Vine shoots must not catch in the open outer side of a robot's wheel, yet the hub motor behind it has to lose heat, and mud that gets in must get out. Distances are from the wheel's middle plane: the motor's flat face lies at 42 mm, with three M4 threads, 9 mm deep, on a 56 mm circle, and the rim's lip ends at 52 mm, 220 mm across and open inside to 195 mm. The cover turns with the wheel and carries no load beyond knocks and brushing stems. Forty are needed a year.

With no load to speak of, the cap can be a thin shell. PA12 is tough enough for knocks, and printing suits forty a year without a mould.

It is 212 mm across, so it covers the rim's opening and stays inside the lip's edge. It ends 0.5 mm short of the lip, so the three screws pull it onto the hub and don't bend it over the rim. The shell is about 3 mm thick and stands out to 74 mm. A sunken ring between middle and edge stiffens it.

Three posts, 13 mm thick, reach down to the motor's face. The M4 × 10 screws sit deep inside them on 4 mm of nylon, so their heads can't catch a shoot. Six slots, 38 mm long and widening outward from 5 to 14 mm, let air in. They can't let the mud out: they end 83 mm from the axis, while mud settles inside the cap's edge wall at 103 mm, 20 mm further out, where the 0.5 mm gap at the lip passes only water. So that wall has six notches in its free edge, 14 mm wide and 10 mm high, one between each two slots, and each comes to the bottom once a turn. They face the tyre, whose side bulges about as far out as they reach, so brushing shoots pass them by.

The model, in FreeCAD:

```python
"""Hub cap."""

import FreeCAD as App
import Part
from FreeCAD import Vector

CLEAR = {2: 2.4, 2.5: 2.9, 3: 3.4, 4: 4.5, 5: 5.5, 6: 6.6, 8: 9}  # ISO 273
CAP_HEAD = {2: (3.8, 1.5), 2.5: (4.5, 2), 3: (5.5, 2.5), 4: (7, 3), 5: (8.5, 4), 6: (10, 5), 8: (13, 6)}  # ISO 4762: head, key
RIM_WIDE = 96
RIM_SKIN = 4
HUB_WIDE = 84
HUB_CAP_D, HUB_CAP_OUT, HUB_CAP_CIRCLE, HUB_CAP_SLOTS = 212, 74, 56, 6
UP = Vector(0, 0, 1)


def half_section(*corners):
    """The sketch of a turned piece, from corners (diameter, z) or (diameter, z, chamfer)."""
    spots, points = [Vector(c[0] / 2, 0, c[1]) for c in corners], []
    for k, (corner, spot) in enumerate(zip(corners, spots)):
        beside = (spots[k - 1], spots[(k + 1) % len(spots)])
        points += [spot + (other - spot).normalize() * corner[2] for other in beside] if len(corner) > 2 else [spot]
    return Part.Face(Part.makePolygon(points + points[:1]))


def on_circle(d, z, count, first=0):
    """Places on a bolt circle; their z points out of the face."""
    return [App.Placement(Vector(0, 0, 0), App.Rotation(UP, first + 360 * k / count))
            * App.Placement(Vector(d / 2, 0, z), App.Rotation()) for k in range(count)]


def put(shape, places):
    """Copies of the shape, one at each place."""
    return [shape.transformed(place.toMatrix()) for place in places]


def counterbore(m, sunk, depth):
    d = CAP_HEAD[m][0] + 1
    head = Part.makeCylinder(d / 2, sunk, Vector(0, 0, -sunk))
    return head.fuse(Part.makeCylinder(CLEAR[m] / 2, depth, Vector(0, 0, -depth)))


def make_hub_cap():
    foot, lip, dish = HUB_WIDE / 2, RIM_WIDE / 2 + RIM_SKIN + 0.5, HUB_CAP_OUT - 8
    section = half_section((0, HUB_CAP_OUT), (34, HUB_CAP_OUT), (42, dish), (HUB_CAP_D - 40, dish + 3), (HUB_CAP_D - 26, HUB_CAP_OUT), (HUB_CAP_D, HUB_CAP_OUT, 2), (HUB_CAP_D, lip),
                           (HUB_CAP_D - 6, lip), (HUB_CAP_D - 6, HUB_CAP_OUT - 3), (HUB_CAP_D - 24, HUB_CAP_OUT - 3), (HUB_CAP_D - 38, dish), (38, dish - 3), (30, HUB_CAP_OUT - 3), (0, HUB_CAP_OUT - 3))
    cap = section.revolve(Vector(0, 0, 0), UP, 360)

    post = Part.makeCylinder(6.5, dish - foot - 1)
    cap = cap.fuse(put(post, on_circle(HUB_CAP_CIRCLE, foot, 3, 30))).removeSplitter()
    bore = counterbore(4, HUB_CAP_OUT - foot - 4, HUB_CAP_OUT - foot)
    cap = cap.cut(put(bore, on_circle(HUB_CAP_CIRCLE, HUB_CAP_OUT, 3, 30)))

    corners = [Vector(-19, -2.5, 0), Vector(19, -7, 0), Vector(19, 7, 0), Vector(-19, 2.5, 0)]
    slot = Part.Face(Part.makePolygon(corners + corners[:1])).extrude(UP * HUB_CAP_OUT)
    slot = slot.makeFillet(2, [e for e in slot.Edges if e.BoundBox.ZLength > 1])
    cap = cap.cut(put(slot, on_circle(2 * 64, lip, HUB_CAP_SLOTS, 30)))

    # notches between the slots let the mud out
    notch = Part.makeBox(10, 14, 10, Vector(-5, -7, 0))
    cap = cap.cut(put(notch, on_circle(HUB_CAP_D, lip, HUB_CAP_SLOTS)))
    return cap.removeSplitter()


result = make_hub_cap()
Part.show(result)
```
